A bearing bush is wanted for the rod end of a gripper's cylinder. It sits fast in a steel eye with a 38 mm bore, 36 mm wide, and turns on a hard-chromed pin of 29.92 mm that stands still in the claw.

The cylinder pushes with up to 96 kN, always on nearly the same side of the bush, while the claw swings slowly through 107°. There is no room for a seal: mud and water reach both ends, and fresh grease has to flush them out. The grease comes through a single hole in the eye's bore, at half its width. Nobody will line the bush up with that hole when pressing it in. 800 a year.

Pressure settles the material. With 31 mm of bearing length left beside the groove, 96 kN / (30 × 31) is about 103 MPa, more than I would give bronze with mud about. So the bush is 16MnCr5, case-hardened and ground.

Grease has to arrive whichever way the bush is pressed in. A groove 4 mm wide and 0.8 mm deep runs round the outside, one 3 mm hole leads inward, and a like groove in the bore carries the grease round to the loaded side. The 4 mm wall keeps 2.4 mm between the grooves.

The outside is ground to 38.05 mm for the press fit. The eye gives a little too, so the bore closes by only about 0.03 mm: ground to 30.05 mm, it ends near 30.02, with 0.10 mm of play on the pin. A 1.5 mm taper at each end of the outside leads the bush in. It is turned from tube.

The part in CadQuery (millimetres):

```python
"""Rod bush."""

import cadquery as cq

ROD_PIN_D = 30
EYE_PRESS = 0.05  # added to the outside for the press fit, and to the bore, which closes by about 0.03 when pressed in
ROD_EYE_W = 36
ROD_BUSH_D = 38


def groove(start, width, floor, rim):
    """The corners of a square groove in a turned section."""
    return [(rim, start), (floor, start), (floor, start + width), (rim, start + width)]


GREASE_GROOVE_W, GREASE_GROOVE_DEPTH, GREASE_HOLE_D = 4, 0.8, 3
pin = ROD_PIN_D
seat = ROD_BUSH_D
width = ROD_EYE_W

bore, d, end = pin + EYE_PRESS, seat + EYE_PRESS, width / 2

# half the section, as (diameter, z)
section = [
    (bore, 0.5 - end),
    (bore + 1, -end),
    (d - 1, -end),
    (d, 1.5 - end),
    *groove(-GREASE_GROOVE_W / 2, GREASE_GROOVE_W, d - 2 * GREASE_GROOVE_DEPTH, d),
    (d, end - 1.5),
    (d - 1, end),
    (bore + 1, end),
    (bore, end - 0.5),
    *groove(GREASE_GROOVE_W / 2, -GREASE_GROOVE_W, bore + 2 * GREASE_GROOVE_DEPTH, bore),
]
bush = (
    cq.Workplane("XZ")
    .polyline([(diameter / 2, z) for diameter, z in section])
    .close()
    .revolve(360, (0, 0, 0), (0, 1, 0))
)

# grease hole through the +Y wall only
grease_hole = cq.Workplane("XZ").circle(GREASE_HOLE_D / 2).extrude(-d)

result = bush.cut(grease_hole)
```
